- Job: a one-way drag on the screw of a bed actuator, so that the load can't turn it back when the power is off.
- It acts on a hardened, ground drum, 20 mm across and 8.9 mm long, that turns at 122 rpm. Datum: the drum's rear end.
- Seen from the front, the drum turns clockwise as the actuator extends: drag 0.5 N m at most. Turned the other way: at least 0.4 N m.
- The drum is greased; friction 0.05 to 0.11.
- Anchor: a fixed slot 2.1 mm wide, 1.1 to 4.1 mm ahead of the datum, its centreline 4 mm to the right of the drum's axis (seen from the front, with the slot on top), in a wall between radius 17.5 and 21 mm.
- Room round the drum: 35 mm across from 1.6 to 7 mm ahead of the datum, then 27 mm across to the drum's front end.
- Yearly need: 30,000.

A drag that differs with direction, without any control, is what a wrap spring gives. It is coiled from 2 mm spring-steel wire, two turns at 2.3 mm pitch, 24 mm outside on the drum.

The free bore is 0.8 mm under the drum. Opening the wire from a mean radius of 10.6 to 11 mm takes 206,000 × 0.785 × (1/10.6 − 1/11) = 555 N mm, and this sets the grip. Over two turns friction multiplies or relieves it:

- extending, friction 0.11: 555 × (1 − e^−1.38) = 0.42 N m
- turned back, friction 0.05: 555 × (e^0.63 − 1) = 0.49 N m
- turned back, friction 0.11: 1.7 N m

The grip follows the free bore, so this is wound to 19.2 ± 0.1 mm: the drag is then 0.47 N m at most when extending, and 0.42 N m at least when turned back. At ± 0.2 mm it would miss both limits, with 0.52 and 0.36 N m.

The coil is right-handed from its anchored rear end, so the extending drum pushes the wire toward its anchor and opens it. The tail leaves through a bend of 4 mm radius, which brings it onto the slot's centreline, and ends at 20.2 mm, inside the wall. The front end is free.

CAD program (CadQuery, mm):

```python
"""Brake spring."""

import cadquery as cq

DRUM_D = 20
SPRING_WIRE = 2
SPRING_PITCH = 2.3
SPRING_TURNS = 2
SPRING_BEND = 4
SPRING_TIP = 20.2


def make_brake_spring():
    """Wrap spring, drawn as it sits on the drum; its free bore is 19.2. z = 0 is the middle of the tail's wire, 2.8 ahead of the drum's rear end, and +Z points to the front.

    It opens as the rod extends, and drags 0.4 N m; turned back, it tightens and drags 0.5 N m at a friction of 0.05, 1.7 at 0.11."""
    r = (DRUM_D + SPRING_WIRE) / 2
    wire = (
        cq.Workplane("XY")
        .moveTo(SPRING_TIP, -SPRING_BEND)
        .lineTo(r + SPRING_BEND, -SPRING_BEND)
        .tangentArcPoint((r, 0), relative=False)
    )
    tail = (
        cq.Workplane("YZ", origin=(SPRING_TIP, -SPRING_BEND, 0))
        .circle(SPRING_WIRE / 2)
        .sweep(wire)
    )
    coil = cq.Wire.makeHelix(SPRING_PITCH, SPRING_PITCH * SPRING_TURNS, r)
    spring = (
        cq.Workplane("XZ")
        .moveTo(r, 0)
        .circle(SPRING_WIRE / 2)
        .sweep(coil, isFrenet=True)
    )
    return spring.union(tail)


result = make_brake_spring()
```
